An elastic thigh strap, 56 mm wide and 1.5 mm thick, ends under the flat flank of a wearable seat, and this part must hold that end across its whole width. Strap and seat already have two holes for 4 mm rivets, 30 mm apart and centred on the strap's width, 19 mm from its end. The rivets' round heads are 7 mm across. Toward the seat's edge the strap stays flat for another 20 mm before it bends up round the thigh. The strap is tugged whenever it is closed, and carries the leg's own 15 N if someone picks the unit up by it. Clothing rubs past the part. Four go into each unit, 6,000 a year.

Two rivets alone would pull on the elastic at two points and let its edges creep. A stiff bar under their heads presses on the full width instead, so it is 56 mm long, like the strap, and 14 mm wide. It reaches 13 mm past each rivet.

Glass-filled nylon, injection moulded, is stiff enough for this at 2.5 mm thick, and 6,000 a year suits a mould. The part is a plain plate parted at its gripping face, with sides that taper by 2°, so the mould needs no slides. The two holes are 4.2 mm, which leaves 0.2 mm for the rivets. The corners are rounded at 3 mm and the outer edge at 1 mm, so that clothing slides over it.

The model, in build123d:

```python
"""Strap clamp."""

import math
from build123d import *

DRAFT = 1
RIVET_PITCH = 30
RIVET_D = 4
CLAMP_W, CLAMP_T = 14, 2.5  # a bar under the rivets' heads grips the strap's whole width
THIGH_STRAP_W = 56
sin, cos, tan = (lambda a, f=f: f(math.radians(a)) for f in (math.sin, math.cos, math.tan))


def outline(view, at, way, corners):
    """A face in the view "xy", "xz" or "yz", at a distance along the third axis and looking its way. Corners are (u, v) or (u, v, radius)."""
    space = {"xy": lambda u, v, w: Vector(u, v, w), "xz": lambda u, v, w: Vector(u, w, v), "yz": lambda u, v, w: Vector(w, u, v)}[view]
    points, edges, ends = [space(c[0], c[1], at) for c in corners], [], []
    for k, p in enumerate(points):
        radius = corners[k][2] if len(corners[k]) > 2 else 0
        a, b = (points[k - 1] - p).normalized(), (points[(k + 1) % len(points)] - p).normalized()
        half = a.get_angle(b) / 2
        ends.append((p + a * (radius / tan(half)), p + (a + b).normalized() * (radius / sin(half) - radius), p + b * (radius / tan(half))) if radius else (p, None, p))
    for k, (first, middle, last) in enumerate(ends):
        if middle is not None:
            edges.append(Edge.make_three_point_arc(first, middle, last))
        edges.append(Edge.make_line(last, ends[(k + 1) % len(ends)][0]))
    face = Face(Wire(edges))
    return face if face.normal_at().dot(space(0, 0, way)) > 0 else -face


def box(u0, u1, v0, v1, radius=0):
    return [(u0, v0, radius), (u1, v0, radius), (u1, v1, radius), (u0, v1, radius)]


with BuildPart() as clamp:
    extrude(outline("xy", 0, 1, box(-THIGH_STRAP_W / 2, THIGH_STRAP_W / 2, -CLAMP_W / 2, CLAMP_W / 2, 3)), CLAMP_T, taper=2 * DRAFT)
    fillet(clamp.faces().sort_by(Axis.Z)[-1].edges(), 1)
    with GridLocations(RIVET_PITCH, 0, 2, 1):
        Hole(RIVET_D / 2 + 0.1)

result = clamp.part
```
